- This part fixes the ankle-roll drive in the right foot of a small biped.
- Datum: floor point under the ankle; x to the robot's left (inward on this foot), y to the heel, z up.
- Drive: case x ±20, z 3 to 23, with its output face at y = −19 looking rearward. M2 threads at x ±17.5, z 5.5 and 20.5. The output is at x = −10, z = 13, with a 9 mm neck.
- A 20 mm disc turns on that output from y = −14.5 rearward.
- Foot: flat floor, top at z = 3, with countersunk M2 holes at x 2.5 and 9, y −11 and −2.5; screws come from below.
- The ankle rolls 25° each way. Between y = −12 and −10 it leaves 2.4 mm above the foot's floor at x = −1, and more further inward.
- Stall torque 1.47 N m; up to 44 N on the output. Falls are common.
- 100 a year.

The drive is held by the threads in its upright face, and the foot offers a flat floor, so an angle is the simplest link. It is laser-cut and folded from 2 mm 5052-H32.

The upright plate is 42 mm wide and takes all four face screws. A 10 mm hole passes the output's neck. The plate is 2 mm thick and a pan head adds 1.6 mm, which leaves 0.9 mm before the turning disc.

The foot of the angle covers only x = −1 to 12.5. There its 2 mm fits under the rolling ankle; further outward the ankle would touch it. It carries the four M2 threads, so the screws enter from below and no nut is needed in the narrow space.

The upright's lower edge stays 0.2 mm above the floor on both sides of the bend, so that the angle bears only on its folded foot. The drive's underside is at z = 3 too, with no gap to the floor, so a drive fixed low would hold the folded foot off it. Before the disc goes on, stand drive and angle on a flat plate and tighten the face screws there; their 2.4 mm holes give 0.2 mm each way. Round reliefs end the bend.

The part in build123d (millimetres):

```python
"""Roll mount right."""

import math
from build123d import *

FRAME = 2
FIT = 0.2  # gap between the upright's lower edge and the foot's floor
M2_TAP = 2
M2_CLEAR = 2.4
SERVO_L = 40
SERVO_W = 20
SERVO_NOSE = 10
LOW = 13
PILLAR_IN = 2.5
PILLARS = [(x, s * (SERVO_W / 2 - PILLAR_IN)) for x in (SERVO_NOSE - PILLAR_IN, SERVO_NOSE - SERVO_L + PILLAR_IN) for s in (1, -1)]
HUB_HOLE, SPLINE_SLOT, WINDOW_X, WINDOW_D, PLATE_RIM = 10, 7, -21, 11, 1.5
HORN_FACE = 7
ANKLE_FRONT = -12
SOLE = 1
ROLL_X, ROLL_Z = SERVO_L / 2 - SERVO_NOSE, SOLE + FRAME + SERVO_W / 2
ROLL_Y = ANKLE_FRONT - HORN_FACE - LOW
MOUNT_X, MOUNT_END, FOOT_SCREWS = (-12.5, 1), 1, [(x, y) for x in (-9, -2.5) for y in (-11, -2.5)]  # the foot of the roll mount
Y = Vector(0, 1, 0)
Z = Vector(0, 0, 1)


def sin(degrees):
    return math.sin(math.radians(degrees))


def tan(degrees):
    return math.tan(math.radians(degrees))


def level(z):
    return Plane.XY.offset(z)


def front(y):
    return Plane.XZ.offset(-y)


def wall(t):
    extrude(amount=t / 2, both=True)


def outline(*corners):
    """A polygon through (x, y) or (x, y, corner radius)."""
    Polygon(*[c[:2] for c in corners], align=None)
    for x, y, *radius in corners:
        if radius:
            fillet(vertices().sort_by_distance((x, y))[0], radius[0])


def holes(d, spots, about=(0, 0)):
    with Locations(about), Locations(*spots):
        Circle(d / 2, mode=Mode.SUBTRACT)


def servo_seat(place, open_toward=None, window=True):
    """Holes for a servo's face or back; between two fixed walls its spline enters through a slot."""
    with Locations(place):
        holes(M2_CLEAR, PILLARS)
        holes(HUB_HOLE, [(0, 0)])
        if window:
            holes(WINDOW_D, [(WINDOW_X, 0)])
        if open_toward is not None:
            Rectangle(SERVO_L, SPLINE_SLOT, rotation=open_toward, align=(Align.MIN, Align.CENTER), mode=Mode.SUBTRACT)


def bend(t, start, end, leg_a, leg_b):
    """The bend between two walls whose outer faces would meet from start to end; the legs point along the walls."""
    start, run, half = Vector(start), Vector(end) - Vector(start), leg_a.get_angle(leg_b) / 2
    centre = start + (leg_a + leg_b).normalized() * (2 * t / sin(half))
    out_a, out_b = (start + leg * (2 * t / tan(half)) - centre for leg in (leg_a, leg_b))
    edge = [centre + out_a, centre + out_a / 2]
    section = Face(Wire.make_polygon([*edge, edge[1] + run, edge[0] + run]))
    revolve(section, Axis(centre, out_a.cross(out_b)), 180 - 2 * half)


def make_roll_mount_left():
    """Holds the roll servo by the four pillars of its face, and stands on the foot's floor."""
    (x0, x1), face, floor, half = MOUNT_X, ROLL_Y + LOW, SOLE + FRAME, SERVO_L / 2 + 1
    low, root, top = floor + FIT, floor + 2 * FRAME, ROLL_Z + SERVO_W / 2 + PLATE_RIM
    with BuildPart() as mount:
        with BuildSketch(front(face + FRAME / 2)):
            outline((-half, low, 2.5), (x0 - FRAME, low), (x0 - FRAME, root), (x1 + FRAME, root), (x1 + FRAME, low), (half, low, 2.5), (half, top, 4), (-half, top, 4))
            holes(FRAME, [(x0 - FRAME / 2, root), (x1 + FRAME / 2, root)])  # bend reliefs
            servo_seat(Pos(ROLL_X, ROLL_Z), window=False)
        wall(FRAME)
        bend(FRAME, (x0, face, floor), (x1, face, floor), Y, Z)
        with BuildSketch(level(floor + FRAME / 2)):
            outline((x0, face + 2 * FRAME), (x1, face + 2 * FRAME), (x1, MOUNT_END, 2), (x0, MOUNT_END, 2))
            holes(M2_TAP, FOOT_SCREWS)
        wall(FRAME)
    return mount.part


piece = make_roll_mount_left()

with BuildPart() as other:
    add(piece)
    mirror(about=Plane.YZ, mode=Mode.REPLACE)

result = other.part
```
